This part closes the front end of a belt-driven linear axis on a press loader. It also stops the axis's saddle and anchors the belt's idler. We need 300 a year, for oily air.

Datum: middle of the body's underside at its front end; x across, z up, in mm.
- Body: 134 wide, 56 high, with M4 threads at (±62.5, 51) and (±60, 5.5).
- Lid: 86 wide, underside at z = 64, with two M4 screws at x = ±24, 5 in front of the body.
- Idler block behind: M5 threads at (±21.5, 21.5) and (±21.5, 46.5). It pulls up to 1.1 kN.
- Two buffers behind, 22 across with M6 studs 8 long, at (±42, 50). Together they take 50 J in 14 mm.
- A plastic nose, 134 wide and 68 high, covers the front. Its two 4.2 mm tapping screws come from behind at (±51, 30).

The buffers set the load. If they act as springs, 50 J in 14 mm peaks at 2 × 50 / 0.014 = 7.1 kN, or 3.6 kN each. They stand almost level with the upper body screws, so each of those M4 screws takes about that much: some 410 MPa, which class 8.8 bears.

A flat 6061 plate, 10 mm thick and milled from both faces, does the rest. That thickness gives the 8 mm buffer studs a full thread and leaves room for the lid's M4 threads in the top edge.

The plate follows the body's 134 mm width, then narrows to 112 mm at z = 64, where it carries the lid 8 mm above the body. The heads of the body and idler screws are sunk below the front face, so the nose goes over them. The nose's own holes are plain.

CAD program (build123d, mm):

```python
"""Front end plate."""

import math
from typing import NamedTuple
from build123d import *

def pm(a):
    return -a, a


def grid(us, vs):
    return [(u, v) for u in us for v in vs]


def row(count, pitch, middle=0):
    return [middle + (k - (count - 1) / 2) * pitch for k in range(count)]


PITCH = {3: 0.5, 4: 0.7, 5: 0.8, 6: 1.0, 8: 1.25, 10: 1.5, 12: 1.75, 20: 2.5}
CLEARANCE = {3: 3.4, 4: 4.5, 5: 5.5, 6: 6.6, 8: 9, 10: 11, 12: 13.5}
COUNTERBORE = {3: 6, 4: 7.5, 5: 9.5, 6: 11, 8: 14}
MODULE_W = 134
MODULE_H = 56
MODULE_PORTS = grid(pm(62.5), [51]) + grid(pm(60), [5.5])
END_T = 10
END_H = 64
END_TOP_W = 112
LID_SCREW_X = 24
NOSE_SCREWS = grid(pm(51), [30])
REACH_AXIS_Z = 34
TENSION_SCREWS = grid(pm(21.5), row(2, 25, REACH_AXIS_Z))
STOPPERS = grid(pm(42), [50])


def outline(points):
    """A closed outline through points (u, v), rounded where a point is (u, v, radius)."""
    corners = []
    for before, point, after in zip(points[-1:] + points[:-1], points, points[1:] + points[:1]):
        here = Vector(*point[:2])
        if len(point) < 3 or not point[2]:
            corners.append([here])
            continue
        a, b = (Vector(*before[:2]) - here).normalized(), (Vector(*after[:2]) - here).normalized()
        half = math.acos(a.dot(b)) / 2
        reach = point[2] / math.tan(half)
        corners.append([here + a * reach, here + (a + b).normalized() * (point[2] / math.sin(half) - point[2]), here + b * reach])
    edges = []
    for corner, following in zip(corners, corners[1:] + corners[:1]):
        if len(corner) == 3:
            edges.append(Edge.make_three_point_arc(*corner))
        if (following[0] - corner[-1]).length > 1e-6:
            edges.append(Edge.make_line(corner[-1], following[0]))
    return Face(Wire(edges))


def pad(sketch, axis, start, end, mode=Mode.ADD):
    """Extrudes a sketch, drawn in the other two coordinates, along an axis."""
    plane = {"X": Plane.YZ.offset(start), "Y": Plane.XZ.offset(-start), "Z": Plane.XY.offset(start)}[axis]
    faces = sketch if isinstance(sketch, list) else [sketch]
    extrude([plane * face for face in faces], end - start, dir=WAYS["+" + axis], mode=mode)


WAYS = {"+X": (1, 0, 0), "-X": (-1, 0, 0), "+Y": (0, 1, 0), "-Y": (0, -1, 0), "+Z": (0, 0, 1), "-Z": (0, 0, -1)}


def on(face, level, points):
    """Spots on the face that looks along face and lies at level."""
    k = "XYZ".index(face[1])
    return [Plane((*point[:k], level, *point[k:]), z_dir=WAYS[face]) for point in points]


class Holes(NamedTuple):
    """kind: tap, clear (for a screw of size d, counterbored by head), sunk (countersunk), drill, flared (drilled, with a wide mouth) or ream."""
    kind: str
    d: float
    depth: float
    spots: list
    through: bool = True
    head: float = 0

    @property
    def drill(self):
        return {"tap": lambda d: round(d - PITCH[d], 1), "ream": lambda d: round(d - 0.2, 1), "drill": float, "flared": float}.get(self.kind, CLEARANCE.get)(self.d)

    @property
    def drill_depth(self):
        return self.depth + (0 if self.through else 2 * PITCH[self.d] if self.kind == "tap" else 0.5 if self.kind == "ream" else 0)

    @property
    def sink(self):
        return 1.5 * self.d if self.kind == "flared" else round(2.24 * self.d + 0.2, 1)

    def section(self):
        d = self.d if self.kind in ("tap", "ream") else self.drill
        mouth = ([(self.sink, 0), (d, (d - self.sink) / 2)] if self.kind in ("sunk", "flared") else
                 [(COUNTERBORE[self.d], 0), (COUNTERBORE[self.d], -self.head), (d, -self.head)] if self.head else [(d, 0)])
        if self.through:
            return [(0, 0), *mouth, (d, -self.depth), (0, -self.depth)]
        pilot = [(self.drill, -self.depth), (self.drill, -self.drill_depth)] if self.drill_depth > self.depth else []
        return [(0, 0), *mouth, (d, -self.depth), *pilot, (0, -self.drill_depth - self.drill / 2 / math.tan(math.radians(70)))]

    def seats(self, proud=0):
        """Where the heads of the screws bear."""
        return [spot.offset(proud - self.head).location for spot in self.spots]

    def backs(self):
        """The far mouths, looking out."""
        return [spot.offset(-self.depth).location * Rot(180, 0, 0) for spot in self.spots]

    def threads(self):
        return [{"male": False, "d": self.d, "pitch": PITCH[self.d], "from": list(spot.origin), "to": list(spot.offset(-self.depth).origin)} for spot in self.spots]


def tapped(d, depth, spots, through=False):
    return Holes("tap", d, depth, spots, through)


def clear(d, depth, spots, head=0):
    return Holes("clear", d, depth, spots, True, head)


def holes(*groups):
    for group in groups:
        cutter = Solid.revolve(Plane.XZ * outline([(d / 2, z) for d, z in group.section()]), 360, Axis.Z)
        with Locations(*group.spots):
            add(cutter, mode=Mode.SUBTRACT)


def end_outline(top, inset=0):
    x = MODULE_W / 2
    side = [(x - inset, inset, 1), (x - inset, MODULE_H - inset / 2, 3), (END_TOP_W / 2 - inset / 2, top - inset, 3)]
    return outline(side + [(-u, *rest) for u, *rest in side[::-1]])


END_SCREWS = clear(4, END_T, on("-Y", -END_T, MODULE_PORTS), head=4.5)
LID_HOLES = tapped(4, 10, on("+Z", END_H, grid(pm(LID_SCREW_X), [-END_T / 2])))
TENSION_HOLES = clear(5, END_T, on("-Y", -END_T, TENSION_SCREWS), head=5.5)
NOSE_HOLES = clear(4, END_T, on("+Y", 0, NOSE_SCREWS))
STOPPER_HOLE = tapped(6, END_T, on("+Y", 0, STOPPERS), through=True)
FRONT_END_HOLES = [END_SCREWS, LID_HOLES, TENSION_HOLES, NOSE_HOLES, STOPPER_HOLE]

with BuildPart() as p:
    pad(end_outline(END_H), "Y", -END_T, 0)
    holes(*FRONT_END_HOLES)

result = p.part
```
